Two servos in a robot's neck need a cover that looks like a neck and stays still while the head moves. Heights count from the shoulder plate, positions from the upright pan axis. The plate has two M3 threads, 32 mm to either side of the axis. A collar around it ends in a rim that leans 3°, 47 mm up at the front and 53 at the back, with an opening 108 mm wide and 123 deep, which the cover has to hide. With the head level, everything that turns inside the neck stays within 26 mm of the axis. The head starts about 90 mm up at the chin and 131 at the back, with an opening 104 mm across. It turns 60° to either side and nods about a point 111 mm up, 10° forward and 40° back, so the cover must end inside that opening. A hand may brush against it. Twelve a year; screws are driven from above, before the head goes on.

The cover doesn't rest on the collar; it stands on its own two legs on the shoulder plate. They are 9.5 mm across, which leaves their inner sides 27.2 mm from the axis, just outside the turning parts.

Each leg is 68 mm long and bored 6 mm wide almost to the bottom, so an M3 screw and its key go down inside and clamp the last 4 mm. Near the top, a rib 6 mm wide and 14 high ties each leg to the sleeve.

The sleeve has a 2 mm wall. At its foot it is 116 mm wide and overlaps the collar's opening by 4 mm on each side; from 80 mm up it is nearly round, 86 mm wide, and it opens to 89 mm at its rim, so it enters the head's 104 mm opening with at least 5 mm around it when the head is level and looks ahead.

The head's travel sets this shape. Tipped back 40° and turned 33°, the head's yoke has its corner 35.0 mm behind the axis and 22.1 to the side at the height of the rim, so it reaches √(35.0² + 22.1²) = 41.4 mm, where there is room for 42.6. A rim only 82 mm wide would have room for 82 / 2 - 2 = 39 mm, and be struck by 2.4 mm. Bowed 10° and turned 45°, the chin's edge, 54 mm ahead of the nod's axis and 21 below it, comes in to 54 cos 10° - 21 sin 10° = 49.5 mm. The sleeve reaches 44.4 there; squarer corners would be struck by 1.7 mm. The rim is cut level, 133 mm up: at 40° back the deck comes down to 137, and the chin's edge rises to 130.

The sleeve alone can't stay hidden from behind. At 10° of bow the rear edge of the head's opening rises to 139 mm, and a rim that high would strike the deck at 40° back. So the skull's designer is asked for a lip round the back of the opening, 2.5 mm thick and 8 mm deep, which ends 123 mm up when the head is level. At 10° of bow it ends at 111 + 50 sin 10° + 12 cos 10° = 131.5 mm, 1.5 below the rim. At 40° back it comes in to 50 cos 40° + 12 sin 40° = 46.0 mm from the axis, where the sleeve reaches 44.2. Until the skull has this lip, the rear rim shows from 2.7° of bow, though nothing strikes.

Sleeve, ribs and hollow legs come out of the PA12 powder as one piece, with no tool to pay for.

The part in CadQuery (millimetres):

```python
"""Neck. A sleeve on two legs, round the neck's servos.

The shoulder plate's top is z = YOKE_TOP and the pan axis x = NECK_X; the robot faces -x.
NECK has rows of (height, half width, front, back, fullness), counted from TORSO_FOOT up the torso, which leans by TORSO_LEAN degrees.
"""

import math
import cadquery as cq

NECK_X = 2
TORSO_LEAN = 3
TORSO_FOOT = (-18, 0, 469)
NECK = [(593.3, 58, -14, 117, 4.6), (605, 49, -1, 108, 4.4), (627, 43, 9, 97, 2.1), (649, 43, 11, 97, 2), (680, 45, 11, 101, 2)]  # nearly round where chin and skull pass; the last row lies above the rim
YOKE_TOP = 1014
NECK_LEGS = 32
NECK_RIM = 133  # above the shoulder plate: under the head's deck when it tips back


def between(rows, s):
    """The row at distance s, on curves that pass through the given rows and never overshoot them."""
    rates = [[(v - u) / (b[0] - a[0]) for u, v in zip(a, b)] for a, b in zip(rows, rows[1:])]
    slopes = [rates[0], *([2 * p * q / (p + q) if p * q > 0 else 0 for p, q in zip(a, b)] for a, b in zip(rates, rates[1:])), rates[-1]]
    k = min(max(sum(r[0] <= s for r in rows) - 1, 0), len(rows) - 2)
    h = rows[k + 1][0] - rows[k][0]
    t = (s - rows[k][0]) / h
    return [(1 + 2 * t) * (1 - t) ** 2 * a + t * (1 - t) ** 2 * h * p + t * t * (3 - 2 * t) * b + t * t * (t - 1) * h * q for a, b, p, q in zip(rows[k], rows[k + 1], slopes[k], slopes[k + 1])]


def lengths(points):
    """The distance run along the points, at each of them."""
    run = [0]
    for a, b in zip(points, points[1:]):
        run.append(run[-1] + math.dist(a, b))
    return run


def stations(rows, count):
    """Rows at even distances along the surface."""
    fine = [between(rows, rows[0][0] + (rows[-1][0] - rows[0][0]) * k / 2000) for k in range(2001)]
    run = lengths([row[:3] for row in fine])
    return [fine[sum(r <= run[-1] * k / (count - 1) + 1e-9 for r in run) - 1] for k in range(count)]


def section(x, half, front, back, n):
    """The outline across X at x: half wide in its middle, from z = front to back; n: 2 an ellipse, 6 nearly square."""
    mid = (front + back) / 2
    edges = []
    for high in (back - mid, front - mid):
        turns = [k * math.pi / 400 for k in range(401)]
        rise = [abs(math.sin(t)) ** (2 / n) if 0 < k < 400 else 0 for k, t in enumerate(turns)]
        fine = [(x, half * math.copysign(abs(math.cos(t)) ** (2 / n), math.cos(t)), mid + high * r) for t, r in zip(turns, rise)]
        run = lengths(fine)
        points = [cq.Vector(*fine[0])]
        for k in range(1, 12):
            s = run[-1] * k / 12
            i = sum(r <= s for r in run) - 1
            a, b = cq.Vector(*fine[i]), cq.Vector(*fine[i + 1])
            points.append(a + (b - a) * ((s - run[i]) / (run[i + 1] - run[i])))
        points.append(cq.Vector(*fine[-1]))
        ways = [cq.Vector(0, 0, math.copysign(run[-1] / 12, way * high)) for way in (1, -1)]
        edges.append(cq.Edge.makeSpline(points, tangents=ways, parameters=list(range(13)), scale=False))
    return cq.Wire.assembleEdges(edges)


def inset(rows, s, wall):
    """The row at s, a wall's thickness further in."""
    near = [(between(rows, s + wall * math.sin(k / 12)), wall * math.cos(k / 12)) for k in range(-18, 19)]
    half, front, back = (way * max(way * row[i] + rest for row, rest in near) for i, way in ((1, -1), (2, 1), (3, -1)))
    return s, half, front, back, between(rows, s)[4]


def body(rows, wall=0.0, count=20):
    """A smooth solid up the torso through rows. With wall: the room inside it."""
    laid = [inset(rows, row[0], wall) for row in stations(rows, count)]
    return cq.Workplane(obj=cq.Solid.makeLoft([section(*r) for r in laid]).moved(TORSO_AT))


lean = math.radians(TORSO_LEAN)
TORSO_AT = cq.Location(
    cq.Plane(
        origin=TORSO_FOOT,
        xDir=(-math.sin(lean), 0, math.cos(lean)),
        normal=(math.cos(lean), 0, math.sin(lean)),
    )
)

sleeve = body(NECK, count=24).cut(body(NECK, 2, count=24))

legs = (
    cq.Workplane("XY", origin=(NECK_X, 0, YOKE_TOP))
    .pushPoints([(0, NECK_LEGS), (0, -NECK_LEGS)])
    .circle(9.5 / 2)
    .extrude(68)
)

# webs from the legs into the sleeve's wall
reach = (NECK_LEGS + 70) / 2
webs = (
    cq.Workplane("XY", origin=(NECK_X, 0, YOKE_TOP + 54))
    .pushPoints([(0, reach), (0, -reach)])
    .box(6, 70 - NECK_LEGS, 14, centered=(True, True, False))
    .intersect(body(NECK, 1, count=24))
)

neck = sleeve.union(webs).union(legs)

# M3 clearance holes, with counterbores for the heads
neck = (
    neck.copyWorkplane(cq.Workplane("XY", origin=(NECK_X, 0, YOKE_TOP + 68)))
    .pushPoints([(0, NECK_LEGS), (0, -NECK_LEGS)])
    .cboreHole(3.4, 6, 64, depth=68)
)

# a level rim, though the sleeve leans
neck = neck.cut(
    cq.Workplane("XY", origin=(0, 0, YOKE_TOP + NECK_RIM))
    .box(300, 300, 30, centered=(True, True, False))
)

result = neck
```
